A drone's slide-in battery case needs a lid that also serves to pull the pack out and makes it fit only one way up. From the middle of the tray's front edge at its rim (y toward the tail, z up), the ABS tray is 28.4 × 84 mm with corners of 1.5 and walls of 0.9; two walls across it, at y 16.5 to 17.2 and 61.2 to 62.1, rise to the rim and hold the lithium cell between them; two sockets in its front wall, 8.6 and 8.4 wide at x −6 and 6, have their tops at z −0.9 and −1.3 in slots open to the rim, a charging lamp shines at x 10.3, y 9.9, and a latch tongue with its top at z −8.25 ends at y 78 and must not be bent up by more than 1.4 mm at y 76.5. The drone's bay leaves 1.1 mm above the rim, apart from a groove 1.8 wide and 2.3 high at x −8.5; a finger frees the latch from below before the pack is pulled, and 100,000 packs are built a year.

The lid is cemented to an ABS tray, so it is ABS too, injection moulded and 0.9 mm thick, which leaves 0.2 mm under the bay's ceiling.

At the rear a tab 18 mm wide runs on for 7 mm, with a ridge on each face, so that two fingers can draw the pack out once the latch is free.

A key 1 mm wide and 20 long stands 1.2 mm above the lid at x −8.5. It passes the bay's groove; with the pack upside down it meets the wall at once, before the sockets are near anything.

Lips 1 mm deep find the tray's side walls. Two tabs fill the slots above the sockets down to 0.1 mm over them. A rib reaches down to z −6.85, 1.4 mm above the latch tongue, and stops it from being bent too far.

A 2 mm hole shows the lamp, and an opening near the tail saves mass.

The part in CadQuery (millimetres):

```python
"""Battery lid. The middle of the tray's front edge at its rim, the brief's datum, is at (0, -12, 13.9) here."""

import math
import cadquery as cq

WALL = 1.0
RIB_T = 1.1
RIB_DRAFT = 0.6
GAP = 0.1
LEAD_IN = 0.3
BELLY_Z = 3.5
FLOOR_Z = BELLY_Z + WALL
TAIL_Y = 72
BATTERY_W, BATTERY_Y0, BATTERY_Y1 = 28.4, -12, TAIL_Y
BATTERY_Z0 = FLOOR_Z + 0.05
BATTERY_Z1 = 14.8
BATTERY_WALL = 0.9
CELL_SIZE, CELL_Y, CELL_HEAD, CELL_PLAY = (25, 40, 7.5), 28.7, (21, 3, 4), 0.5  # the pouch, and its protection circuit in front
KEY_RIB_X, KEY_RIB_SIZE, TAB_SIZE, TAB_RIDGE = -8.5, (1, 20, 1.2), (18, 7), (1.2, 0.7)
LATCH_ROOT = 53
CATCH_Y = 65
LATCH_ROOM = 1.4
LATCH_T = 1.1
CHARGER_SIZE = (25.6, 15)
CHARGER_Z = 8.6
CHARGER_Y = BATTERY_Y0 + BATTERY_WALL + 0.2 + CHARGER_SIZE[1] / 2
POWER_X = -6
POWER_W = 8.6
POWER_H = 3.6
CHARGE_LAMP = (10.3, 1.3)
LAMP_HOLE = 2
USB_X, USB_W, USB_H = 6, 8.4, 3.2  # micro-USB B
BOARD_T = 0.8


def lean(height, draft=RIB_DRAFT):
    return abs(height) * math.tan(math.radians(draft))


def oblong(x0, y0, x1, y1, r=0):
    """Centre, size and corner radius of the rectangle between two opposite corners."""
    return (x0 + x1) / 2, (y0 + y1) / 2, abs(x1 - x0), abs(y1 - y0), r


def plan(width, length, r, inset=0, z=0):
    """The level outline at height z, set in all round by inset."""
    outline = cq.Sketch().rect(width - 2 * inset, length - 2 * inset)
    if r:
        outline = outline.vertices().fillet(r - inset).reset()
    return outline.moved(cq.Location((0, 0, z)))


def block(corners, levels):
    """A body on one outline, through levels (z, inset)."""
    x, y, width, length, r = corners
    outlines = [plan(width, length, r, inset, z) for z, inset in levels]
    return cq.Workplane("XY", origin=(x, y, 0)).placeSketch(*outlines).loft(ruled=True)


def rib(corners, root, tip):
    """A rib that has the outline at its tip and widens toward its root."""
    return block(corners, [(root, -lean(tip - root)), (tip, 0)])


CASE = oblong(-BATTERY_W / 2, BATTERY_Y0, BATTERY_W / 2, BATTERY_Y1, 1.5)
LID_Z = BATTERY_Z1 - BATTERY_WALL
PORT_Z = CHARGER_Z + BOARD_T
CELL_FRONT = CELL_Y - CELL_SIZE[1] / 2 - CELL_HEAD[1]
CELL_STOP, BULKHEAD = CELL_Y + CELL_SIZE[1] / 2 + CELL_PLAY, CELL_FRONT - CELL_PLAY
PORTS = [(POWER_X, POWER_W, POWER_H), (USB_X, USB_W, USB_H)]

lid = block(CASE, [(LID_Z, 0), (BATTERY_Z1, LEAD_IN)])

# pull tab, with a ridge on each face
tab, end, (ridge, high) = TAB_SIZE[0] / 2, BATTERY_Y1 + TAB_SIZE[1], TAB_RIDGE
lid = lid.union(block(oblong(-tab, BATTERY_Y1 - 2, tab, end, 1.5), [(LID_Z, 0), (BATTERY_Z1, GAP)]))
for root, tip in ((BATTERY_Z1, BATTERY_Z1 + high), (LID_Z, LID_Z - high)):
    lid = lid.union(block(oblong(1.5 - tab, end - ridge - 0.3, tab - 1.5, end - 0.3), [(root, 0), (tip, 0.15)]))

# key, which lets the pack in only the right way up
width, length, height = KEY_RIB_SIZE
key = (KEY_RIB_X, BATTERY_Y0 + 0.4 + length / 2, width, length, 0.45)
lid = lid.union(block(key, [(BATTERY_Z1, 0), (BATTERY_Z1 + height, GAP)]))

inside = BATTERY_W / 2 - BATTERY_WALL - 0.05
for side in (1, -1):  # locating lips
    for y0, y1 in ((BATTERY_Y0 + 2, BULKHEAD - 1.2), (LATCH_ROOT, BATTERY_Y1 - 2)):
        lid = lid.union(rib(oblong(side * (inside - 0.9), y0, side * inside, y1), LID_Z, LID_Z - 1))

for x, width, height in PORTS:  # tabs that close the ports above the sockets
    port_tab = oblong(x - width / 2, BATTERY_Y0 + 0.1, x + width / 2, BATTERY_Y0 + 1)
    lid = lid.union(rib(port_tab, LID_Z, PORT_Z + height + GAP))

# stop that saves the latch from being bent too far
lid = lid.union(rib((0, CATCH_Y - 0.5, 5, RIB_T, 0), LID_Z, BATTERY_Z0 + LATCH_T + LATCH_ROOM))

# opening that saves mass
x, y, width, length, r = oblong(-11, CELL_STOP + 2.5, 11, CATCH_Y - 2, 3)
opening = (
    cq.Workplane("XY", origin=(x, y, LID_Z))
    .rect(width, length)
    .extrude(BATTERY_WALL)
    .edges("|Z")
    .fillet(r)
)
lid = lid.cut(opening)

# shows the charging lamp
lid = (
    lid.copyWorkplane(cq.Workplane("XY", origin=(0, 0, BATTERY_Z1)))
    .pushPoints([(CHARGE_LAMP[0], CHARGER_Y + CHARGE_LAMP[1])])
    .cskHole(LAMP_HOLE, LAMP_HOLE + 2 * LEAD_IN, 90)
)

result = lid
```
